- Turns screw rotation into rod travel, without rotating, and carries a sensor contact.
- Datum: its rear face, on the screw's axis.
- Screw: trapezoidal, 5 mm, two starts, 3 mm lead. At full reach its tip stands 10.5 mm ahead of the datum.
- Slideway: 9.6 wide, from 4.8 below the axis to 4.2 above. Over it, a groove 6.2 wide is open up to the sensor's tracks, 4.87 above the axis, which the contact spring touches.
- Rod: its end face lies 6 mm ahead; 9 mm outside, 7.5 mm socket 10.1 deep. It is pressed inward 0.3 mm at four places, 6.5 mm from its end.
- Contact spring: 5.6 wide and 0.06 thick, on a floor 3.8 above the axis, with 1.1 mm holes 4.3 and 2.0 mm ahead of the datum.
- Below, a latch 5.6 wide reaches up to 4.35 below the axis.
- Rear stop: a bearing whose 5.4 mm inner ring turns, with a 5 mm shoulder standing 0.8 proud.
- Loads: 34 N, 41 mN m, and 147 N sideways at full reach.
- Make 10,000 a year.

With its recess, the 6 mm block alone would hold only 5 mm of thread, so the thread continues into the rod. A 9.5 mm spigot carries it on and also holds the rod. About 9 mm then stays engaged: some 57 mm² of flank, or 0.6 MPa at 34 N.

Acetal runs well on a greased screw and on aluminium. The block is moulded; spigot, bore and thread are then cut in one chucking, so they share an axis.

The block is nearly square and 0.15 mm under the slideway, which stops it turning. It touches the sides on pads at each end, with a waist 0.6 mm lower that keeps the gate mark off the tube.

A 6 mm channel above takes the spring on two studs, staked over. A like channel below clears the latch. A recess 5.8 mm wide and 1 mm deep keeps the turning ring and shoulder away, so the nut stops on the bearing's still outer ring. Four flats in the spigot take the crimp. The side load puts about 27 MPa at the spigot's root.

CAD program (build123d, mm):

```python
"""Drive nut."""

import math
from build123d import *

LEAD_IN, EDGE_BREAK = 0.3, 0.1
PRESS = 0.02  # interference of the pressed seats
ALLOWANCE = 0.1  # room over the latch
CORE_DRAFT = 0.5
TUBE_W = 12
TUBE_WALL = 1.2
TUBE_SKIN = 0.7
TUBE_IN = TUBE_W - 2 * TUBE_WALL
GROOVE_Z = TUBE_W / 2 - TUBE_SKIN
SLIDEWAY_Z = 4.2
SLIDER_R = 0.5
SCREW_D = 5
SCREW_PITCH = 1.5
STARTS = 2
FLANK = 15
LEAD = SCREW_PITCH * STARTS
PITCH_D = SCREW_D - SCREW_PITCH / 2
NUT_MINOR = 3.6
NUT_MAJOR = 5.15
THREAD_PLAY = 0.08
ROD_D = 9
SPIGOT_D, SPIGOT_L, CRIMP_AT, CRIMP_W = 7.5, 9.5, 6.5, 1.6  # the rod is crimped on this spigot, and on a like one of the eye at its front end
NUT_CRIMP = EYE_CRIMP = (4, 0.3, 45)  # number of flats, their depth, angle of the first; shallow, so that the nut's thread stays free
NUT_L, NUT_PLAY, NUT_FLOOR, NUT_CHANNEL_W = 6, 0.15, 3.8, 6
NUT_PAD_L, NUT_WAIST, NUT_RECESS_D, NUT_RECESS_L = 2.2, 0.6, 5.8, 1
MAIN_LATCH_T = 0.95
WIPER_T = 0.06
WIPER_SETBACK = 0.4  # from the nut's shoulder: keeps the live wiper off the rod's end
STUDS = (1.3, 3.6)
STUD_D = 1
STUD_HEAD_D = 2
STUD_HEAD_H = 0.35
UP = (Align.CENTER, Align.CENTER, Align.MIN)


def half_section(profile):
    """The section of a round piece, from its (radius, z) outline to the axis."""
    with BuildSketch(Plane.XZ) as section:
        Polygon((0, profile[0][1]), *profile, (0, profile[-1][1]), align=None)
    return section.sketch


def slider_section(play):
    """What fits the tube's slideway."""
    with BuildSketch() as section:
        with Locations((0, (SLIDEWAY_Z - TUBE_IN / 2) / 2)):
            RectangleRounded(TUBE_IN - play, SLIDEWAY_Z + TUBE_IN / 2 - play, SLIDER_R)
    return section.sketch


def crimp_punches(d, z, flats, depth, angle):
    """Flat punches, evenly spaced round a diameter d."""
    floor = d / 2 - depth
    with BuildPart() as punch:
        with BuildSketch(Plane.XZ):
            Polygon((floor, z - CRIMP_W / 2), (floor + CRIMP_W, z - CRIMP_W), (floor + CRIMP_W, z + CRIMP_W), (floor, z + CRIMP_W / 2), align=None)
        extrude(amount=ROD_D / 2, both=True)
    with BuildPart() as punches:
        with PolarLocations(0, flats, start_angle=angle):
            add(punch.part)
    return punches.part


def spigot_profile(shoulder, way=1):
    """From the spigot's end to its shoulder; it points along z (1) or against it (-1)."""
    r, end = (SPIGOT_D + PRESS) / 2, shoulder + way * SPIGOT_L
    return [(r - LEAD_IN, end), (r, end - way * LEAD_IN), (r, shoulder)]


def groove_width(d, play, opens):
    """The width of the trapezoidal groove at diameter d; it opens outward (1) or inward (-1)."""
    return SCREW_PITCH / 2 + play + opens * (d - PITCH_D) * math.tan(math.radians(FLANK))


def thread_turn(inner_d, outer_d, play, opens):
    inner, outer = (groove_width(d, play, opens) / 2 for d in (inner_d, outer_d))
    with BuildPart() as groove:
        with BuildLine():
            Helix(LEAD, LEAD, PITCH_D / 2)
        with BuildSketch(Plane.XZ):
            Polygon((inner_d / 2, -inner), (outer_d / 2, -outer), (outer_d / 2, outer), (inner_d / 2, inner), align=None)
        sweep(is_frenet=True)
    return groove.part


def nut_block(staked):
    """Along z from its rear face; y is up"""
    width = TUBE_IN - NUT_PLAY
    with BuildPart() as nut:
        # two sliding pads on each side; the waist between them keeps the gate's vestige off the tube
        with BuildSketch(Plane.XZ):
            with Locations((0, NUT_L / 2)):
                Rectangle(width, NUT_L)
                with GridLocations(width, 0, 2, 1):
                    Rectangle(2 * NUT_WAIST, NUT_L - 2 * NUT_PAD_L, mode=Mode.SUBTRACT)
        extrude(amount=TUBE_IN / 2, taper=CORE_DRAFT)
        mirror(about=Plane.XZ)
        extrude(slider_section(NUT_PLAY), NUT_L, mode=Mode.INTERSECT)
        # channels for the wiper above and the guide's main latch below
        with Locations((0, NUT_FLOOR + TUBE_W / 2), (0, MAIN_LATCH_T + ALLOWANCE - GROOVE_Z - TUBE_W / 2)):
            Box(NUT_CHANNEL_W, TUBE_W, NUT_L, align=UP, mode=Mode.SUBTRACT)
        Cylinder(NUT_RECESS_D / 2, NUT_RECESS_L, align=UP, mode=Mode.SUBTRACT)
        # wiper studs
        with Locations(*[Plane((0, NUT_FLOOR, NUT_L - WIPER_SETBACK - s), z_dir=(0, 1, 0)) for s in STUDS]):
            if staked:
                Cylinder(STUD_D / 2, WIPER_T, align=UP)
                with Locations((0, 0, WIPER_T)):
                    Cylinder(STUD_HEAD_D / 2, STUD_HEAD_H, align=UP)
            else:
                Cylinder(STUD_D / 2, WIPER_T + STUD_HEAD_H * (STUD_HEAD_D / STUD_D) ** 2, align=UP)
    return nut.part


staked = True

groove = thread_turn(NUT_MINOR - 2 * EDGE_BREAK, NUT_MAJOR, THREAD_PLAY, -1)
with BuildPart() as nut:
    add(nut_block(staked))
    revolve(half_section([*spigot_profile(NUT_L), (SPIGOT_D / 2 - LEAD_IN, NUT_L - LEAD_IN)]), Axis.Z)
    add(crimp_punches(SPIGOT_D, NUT_L + CRIMP_AT, *NUT_CRIMP), mode=Mode.SUBTRACT)
    Hole(NUT_MINOR / 2)
    with Locations(*[(0, 0, k * SCREW_PITCH) for k in range(-2, math.ceil((NUT_L + SPIGOT_L) / SCREW_PITCH) + 1)]):
        add(groove, mode=Mode.SUBTRACT)

result = nut.part
```
